Closing the filler of a 16 litre chemical tank on a drone: the cap is opened at every refill, by an operator in wet gloves. Heights are from the neck's lip, downward.

- Neck, HDPE: 90 mm outside, 83 mm inside at the lip. Its right-hand thread has 5 mm pitch and 2.5 turns, with ridges 2.5 mm high, 1.4 mm wide at the crest and 15° flanks. The last ridge ends about 2.5 mm down.
- The tank's shoulder lies 23 mm down.
- A foam ring, 96.8 × 76 mm and 3 mm thick, seals on the lip when squeezed by 0.9 mm. It must stay in the cap when the cap is off.
- A breather valve snaps into an 8 mm hole in a wall 2 mm thick.
- Grit and dried spray get on the thread, and the moulded neck varies in size.
- Sun and crop chemicals. 1,000 a year.

Polypropylene resists the chemicals and does not seize on HDPE. Unprotected, it turns brittle in the sun, so it must be ordered in a UV-stabilised grade. The cap is injection-moulded plain and its thread is cut on a lathe. For 1,000 a year that avoids a mould with an unscrewing core.

The thread has 0.6 mm of play a side and 0.5 mm along the axis, for grit and for the neck's scatter. Both its ends are chamfered to below the root, so it runs out blunt and starts easily.

Under the roof the bore widens to 96.4 mm. The 96.8 mm foam ring springs in there and stays. The cap is 18.2 mm deep inside, so with the ring squeezed its rim stops about 7 mm above the tank's shoulder.

It is 102 mm across, with 24 ribs for wet gloves. Between them the wall is only about 1.8 mm outside the thread and 1.6 mm outside the widened bore, and the ribs stiffen it. The roof is recessed to 2 mm for the valve, whose hole lies off centre.

The model, in CadQuery:

```python
"""Filler cap. Stands on its rim, at z = 0; when it is screwed home, the neck's lip is at z = 16.1."""

import math
import cadquery as cq

NECK_D = 90
NECK_TOP = 406  # the lip's height above the ground under the drone; NECK_RIDGE and CAP_Z are measured from there too
NECK_TURNS = 2.5
RIDGE_PITCH, RIDGE_H, RIDGE_CREST, RIDGE_FLANK = 5, 2.5, 1.4, 15  # the neck's trapezoidal thread
RIDGE_PLAY, RIDGE_END_PLAY = 0.6, 0.5  # a side, and along the axis: room for the scatter of moulded HDPE, and for grit
CAP_D, CAP_H = 102, 21
GASKET_T = 3
GASKET_SQUEEZE = 0.9


def tan(degrees):
    return math.tan(math.radians(degrees))


def helical(d, section, start, turns):
    """A right-hand helix of a section (height over the diameter d, half width), in half turns; its middle rises from start on the +x side."""
    corners = [*((d / 2 + height, -half) for height, half in section), *((d / 2 + height, half) for height, half in section[::-1])]
    path = cq.Wire.makeHelix(RIDGE_PITCH, RIDGE_PITCH / 2, d / 2)
    half_turn = cq.Workplane("XZ").polyline(corners).close().sweep(path, isFrenet=True)
    return [
        half_turn.rotate((0, 0, 0), (0, 0, 1), 180 * k).translate((0, 0, start + k * RIDGE_PITCH / 2))
        for k in range(round(2 * turns))
    ]


def ridge_half(height):
    """Half the width of a neck's ridge at that height over the neck."""
    return RIDGE_CREST / 2 + (RIDGE_H - height) * tan(RIDGE_FLANK)


NECK_RIDGE = NECK_TOP - 2.5 - NECK_TURNS * RIDGE_PITCH
CAP_ROOF, CAP_FLUTES = 2.8, 24
CAP_DEPTH = CAP_H - CAP_ROOF
CAP_Z = NECK_TOP + GASKET_T - GASKET_SQUEEZE - CAP_DEPTH
CAP_RELIEF = 6
CAP_LEDGE = 0.3  # the relief ends this far from the floor, outside the neck's lip, so that the tool's bar clears
CAP_CHAMFER = 1.5  # along the axis: both ends of a cap's thread are chamfered to below its root, so that it runs out blunt
GROOVE = [(height, ridge_half(height) + RIDGE_END_PLAY / 2) for height in (RIDGE_PLAY - 0.5, RIDGE_H + RIDGE_PLAY)]
CAP_GROOVE = NECK_RIDGE - CAP_Z - RIDGE_PITCH
VENT_AT, VENT_D = (4, 14), 8


def cap_bore(d, floor):
    """From a cap's mouth to its floor: as bored for a neck of that diameter, with the thread's relief."""
    r, relief = d / 2 + RIDGE_PLAY, d / 2 + RIDGE_PLAY + RIDGE_H + 0.1
    cored, ledge = r - 0.5, floor - CAP_LEDGE
    return [
        (relief, 0),
        (r, CAP_CHAMFER),
        (r, ledge - (CAP_RELIEF + CAP_CHAMFER)),
        (relief, ledge - CAP_RELIEF),
        (relief, ledge),
        (cored, ledge),
        (cored, floor),
    ]


r = CAP_D / 2
profile = [
    (r - 1, 0),
    (r - 1.2, CAP_H),
    (r - 7, CAP_H),
    (r - 7.5, CAP_H - 0.8),
    (0, CAP_H - 0.8),
    (0, CAP_DEPTH),
    *cap_bore(NECK_D, CAP_DEPTH)[::-1],
]
cap = (
    cq.Workplane("XZ")
    .polyline(profile)
    .close()
    .revolve(360, (0, 0, 0), (0, 1, 0))
    .faces(">Z")
    .edges(cq.selectors.RadiusNthSelector(-1))
    .fillet(1)
)

grip = (
    cq.Workplane("XY")
    .placeSketch(cq.Sketch().rect(3, 6).vertices().fillet(1.2))
    .extrude(CAP_H - 2.5, taper=0.6)
    .val()
)
grips = cq.Workplane("XY").polarArray(r - 1.5, 0, 360, CAP_FLUTES).eachpoint(lambda loc: grip.moved(loc))
cap = cap.union(grips)

vent = cq.Workplane("XY", origin=(*VENT_AT, CAP_DEPTH)).circle(VENT_D / 2).extrude(CAP_ROOF)
cap = cap.cut(vent)

for groove in helical(NECK_D, GROOVE, CAP_GROOVE, 4):
    cap = cap.cut(groove)

result = cap
```
